Please draw the console-end wall of the control cabinet. Measure z from the deck, y from the cabinet's centre line, and depth inward from the wall's outer face.

- The side sheets start 24 mm in, with outer faces 464 mm apart, and leave the corner open up to z 708.
- The roof's end lip is 410 mm wide, comes down to z 683 and lies in the wall's own plane. The roof bends at an inside radius of 10 mm, and the upright corners should look the same.
- A flush removable panel, 404 × 622 mm, is centred at z 346 and wants a 3 mm gap all round. Its screws go into a 4.8 mm steel frame, which is spot welded behind the opening and laps 12 mm onto the wall.
- Deck screws are M6, 20 mm in, at y 0 and ±170; a screwdriver reaches them through the panel's opening.

It carries only its share of roof and console. Dry indoor air, painted, 150 a year.

Rounded upright corners could be a separate welded strip, but bending them into the wall saves two seams. The wall is one piece of 1.9 mm DC01, laser cut, with both long corners bent first and the foot afterwards, then welded into the cabinet and powder coated.

The corners have the roof's 10 mm inside radius. Their legs reach 24 mm along the sides, where they butt against the side sheets, and stop at z 708 under the roof's bend.

The window is 410 × 628 mm, the panel plus 3 mm all round. Above it the sheet is notched from z 683 over 410 mm, so the roof's lip lies flush and can be butt welded. A 23 mm strip remains between window and notch.

The foot turns 32 mm inward, with three 6.6 mm holes. Reliefs beside it, 2 mm wide and 6 high, keep its bend from running into the rounded corners.

CAD program (CadQuery, mm):

```python
"""Rear wall, at the console's end. Its outer face lies at x = 700, and depth runs toward -x; y and z are the brief's."""

import math
import cadquery as cq

SKIN = 1.9
CLEAR = {3: 3.4, 4: 4.5, 5: 5.5, 6: 6.6, 8: 9.0, 10: 11.0, 12: 13.5, 16: 17.5}
CAB_X1 = 700
CAB_HALF = 232
CAB_H = 921
SLOPE_X, SLOPE_Z, ROOF_R, ROOF_LIP = 235, 717, 10, 34
CORNER_LEG = 24  # the end walls are bent round the upright corners with the roof's radius, and reach this far along the sides
SLOPE = math.degrees(math.atan2(CAB_H - SLOPE_Z, CAB_X1 - SLOPE_X))
FOOT_LIP = 32
END_HALF = 205
REAR_WINDOW = (32, 660)


def slab(x0, x1, y0, y1, z0, z1):
    return cq.Workplane("XY", origin=(x0, y0, z0)).box(x1 - x0, y1 - y0, z1 - z0, centered=False)


def corner_top():
    """A rounded corner ends just under the roof's bend."""
    return SLOPE_Z - (ROOF_R + SKIN) * math.tan(math.radians(45 - SLOPE / 2)) - 1


x = CAB_X1
leg = x - CORNER_LEG
lip = x - FOOT_LIP
top = corner_top()

# sheet bent round the two upright corners
inside = (
    slab(leg, x - SKIN, -CAB_HALF + SKIN, CAB_HALF - SKIN, 0, top)
    .edges("|Z and >X")
    .fillet(ROOF_R)
)
wall = (
    slab(leg, x, -CAB_HALF, CAB_HALF, 0, top)
    .edges("|Z and >X")
    .fillet(ROOF_R + SKIN)
    .cut(inside)
    .cut(slab(leg, x, -END_HALF - 2, END_HALF + 2, 0, 6))
)

# foot lip, bent inward
foot = (
    slab(lip, x, -END_HALF, END_HALF, 0, 10)
    .edges("|Y and >X and <Z")
    .fillet(2 + SKIN)
    .cut(
        slab(lip, x - SKIN, -END_HALF, END_HALF, SKIN, 10)
        .edges("|Y and >X and <Z")
        .fillet(2)
    )
)
wall = wall.union(foot)

# room for the roof's lip, and the window
wall = wall.cut(slab(leg, x, -END_HALF, END_HALF, SLOPE_Z - ROOF_LIP, SLOPE_Z))
window = slab(x - SKIN, x + SKIN, -END_HALF, END_HALF, *REAR_WINDOW).edges("|X").fillet(3)
wall = wall.cut(window)

# holes for the cabinet feet
feet = (
    cq.Workplane("XY")
    .pushPoints([(x - 20, y) for y in (-170, 0, 170)])
    .circle(CLEAR[6] / 2)
    .extrude(3, both=True)
)
result = wall.cut(feet)
```
